On the aft deck of a survey boat, a bayonet socket brings motor and servo wires out of the hull. The deck is soft polyethylene and will not hold the socket's small screws, so a separate mount is needed, 100 a year.

Measured from the socket's axis:
- Socket: flange 30 mm square and 1.6 thick, on a gasket squeezed to 1.2; rear barrel 21 mm across; four M3 x 6 screws on a 23 mm square.
- Deck: a 24 mm hole and four M4 threads on a 38 mm square. Spacers 2 mm high and 7 across stand on them, inside a foam seal.

The foam pushes up with about 30 N at each M4. Spray and rain must stay out.

The mount has to offer metal threads for the M3 screws and a stiff face for two seals. A flat plate does both. It is laser-cut from aluminium, which needs no tool at this volume, then tapped and anodised black against spray.

Thickness is 4 mm. An M3 x 6 passes 1.6 mm of flange and 1.2 mm of gasket, so 3.2 mm engages and no tip reaches the foam. The plate stays flat under 30 N at each corner.

The middle hole is 21.5 mm, a quarter of a millimetre clear of the barrel all round. It leaves 4 mm of metal to the M3 threads. The M4 holes are 4.5 mm.

A 50 mm square puts 3.7 mm of metal outside those holes and gives the foam a wide band round the deck's opening. The corners are rounded to 4 mm.

The model, in CadQuery:

```python
"""Connector plate."""

import cadquery as cq

CLEAR = {3: 3.4, 4: 4.5, 5: 5.5}  # clearance holes
PLATE_SIZE = 50
PLATE_T = 4
PLATE_CORNER = 4
PLATE_BOLTS = 38
SHELL_BOLTS = 23
SHELL_REAR_D = 21

result = (
    cq.Workplane("XY")
    .box(PLATE_SIZE, PLATE_SIZE, PLATE_T, centered=(True, True, False))
    .edges("|Z")
    .fillet(PLATE_CORNER)
    .faces(">Z")
    .workplane(origin=(0, 0, PLATE_T))
    .hole(SHELL_REAR_D + 2 * 0.25)
    .rarray(PLATE_BOLTS, PLATE_BOLTS, 2, 2)
    .hole(CLEAR[4])
    .rarray(SHELL_BOLTS, SHELL_BOLTS, 2, 2)
    .hole(3)  # M3
)
```
